- Thumb-operated lever under a lantern's floor. It also carries the lamp's 0.3 A from its pivot to a contact stud.
- Datum: the pivot, on the lantern's axis; heights from the table.
- Pivot: 4 mm shoulder screw; the lever's top face there is at z = 42.7, with the floor's underside 0.8 mm above.
- Stud: 4 mm, upright, soldered in at 19 mm radius, 78° round from the thumb end.
- The floor has a 13 mm hole for the stud at 19 mm radius, 90° round from the thumb end when on and 66° when off. The lever should cover it from below in both positions.
- Way out: a slot 5 mm high, centred at z = 10, in a skirt of 53 mm radius. Its ends allow a 7 mm wide arm to swing 24°, and stop it.
- Foot rim below: 58.8 mm radius, up to z = 3.
- Thumb shove: 30 N against a stop. Rain and splashes.
- 2,000 yearly.

Pivot and thumb lie at heights 31 mm apart, so the lever is a cranked piece of 1.5 mm brass, cut flat, bent and nickel plated for good contact at the pivot.

From the pivot it runs out 14 mm, drops, and leaves through the skirt at z = 10 to 11.5. The arm is 7 mm wide. At a stop the thumb pushes about 9.5 mm outside the skirt, which gives 30 × 9.5 × 6/(1.5 × 7²) = 23 MPa. Round the crank it widens to 12 mm, because a side push twists the upright part.

A fan-shaped blade carries the stud. It reaches 27 mm radius and 33° to each side of the stud. The floor's hole lies up to 12° off the stud and spans 20° each side of its own centre, so the blade covers it with 1° to spare at both ends.

The thumb piece ends at 66 mm radius, 7 mm beyond the foot's rim. It is 17 mm wide, with its sides bent down and corners rounded.

The part in CadQuery (millimetres):

```python
"""Switch lever."""

from math import cos, radians, sin, sqrt, tan
import cadquery as cq

T = 0.5
HEAVY = 1.5
GAP = 0.2
WASHER = 0.8
FLOOR_Z = 44
SWITCH_THROW, SWITCH_W, SWITCH_Z, SWITCH_R, THUMB_CORNER = 24, 7, 11.5, 66, 3
THUMB = [(-8.5, SWITCH_Z - 3.2), (-5.3, SWITCH_Z), (5.3, SWITCH_Z), (8.5, SWITCH_Z - 3.2)]
THUMB_BEND = 3
BLADE_Z = FLOOR_Z - T - WASHER
PIVOT_D = 4
SWITCH_ROOT_W = 12
SWITCH_ROOT_L = 22
STUD_R = 19
STUD_TURN = 90 - SWITCH_THROW / 2
STUD_D = 4
BLADE_R, BLADE_HALF = 27, 33  # the blade covers the stud's hole from below in both positions
CRANK_X = 14


def polar(radius, angle):
    return radius * cos(radians(angle)), radius * sin(radians(angle))


def crank(length, width):
    """The bent strip from the pivot down to the thumb's level and out to length."""
    inner, outer = HEAVY, 2 * HEAVY
    return (
        cq.Workplane("XZ")
        .moveTo(0, BLADE_Z)
        .lineTo(CRANK_X - outer, BLADE_Z)
        .tangentArcPoint((outer, -outer))
        .lineTo(CRANK_X, SWITCH_Z + inner)
        .tangentArcPoint((inner, -inner))
        .lineTo(length, SWITCH_Z)
        .lineTo(length, SWITCH_Z - HEAVY)
        .lineTo(CRANK_X - HEAVY + outer, SWITCH_Z - HEAVY)
        .tangentArcPoint((-outer, outer))
        .lineTo(CRANK_X - HEAVY, BLADE_Z - HEAVY - inner)
        .tangentArcPoint((-inner, inner))
        .lineTo(0, BLADE_Z - HEAVY)
        .close()
        .extrude(width / 2, both=True)
    )


# thumb piece with two round ears
end = HEAVY / sqrt(2)
bend = HEAVY * tan(radians(22.5))
(tip_y, tip_z), (bend_y, _) = THUMB[3], THUMB[2]
underside = [
    (tip_y - end, tip_z - end),
    (bend_y - bend, SWITCH_Z - HEAVY),
    (bend - bend_y, SWITCH_Z - HEAVY),
    (end - tip_y, tip_z - end),
]
thumb = (
    cq.Workplane("YZ", origin=(SWITCH_R, 0, 0))
    .polyline(THUMB + underside)
    .close()
    .extrude(-SWITCH_W)
    .edges("|X").edges(">>Z[-2]").fillet(THUMB_BEND - HEAVY)
    .edges("|X").edges(">Z").fillet(THUMB_BEND)
    .faces("<Y or >Y").edges("not |X").fillet(THUMB_CORNER)
)

# hub and blade
hub = cq.Workplane("XY", origin=(0, 0, BLADE_Z)).circle(SWITCH_W).extrude(-HEAVY)
blade = (
    cq.Workplane("XY", origin=(0, 0, BLADE_Z))
    .lineTo(*polar(BLADE_R, STUD_TURN - BLADE_HALF))
    .threePointArc(polar(BLADE_R, STUD_TURN), polar(BLADE_R, STUD_TURN + BLADE_HALF))
    .close()
    .extrude(-HEAVY)
)

lever = (
    thumb
    .union(crank(SWITCH_R, SWITCH_W))
    .union(crank(SWITCH_ROOT_L, SWITCH_ROOT_W))  # wider at the crank, which the thumb twists
    .union(hub)
    .union(blade)
    .faces(">Z")
    .workplane(origin=(0, 0, BLADE_Z))
    .hole(PIVOT_D + GAP)
    .pushPoints([polar(STUD_R, STUD_TURN)])
    .hole(STUD_D + GAP)
)

result = lever
```
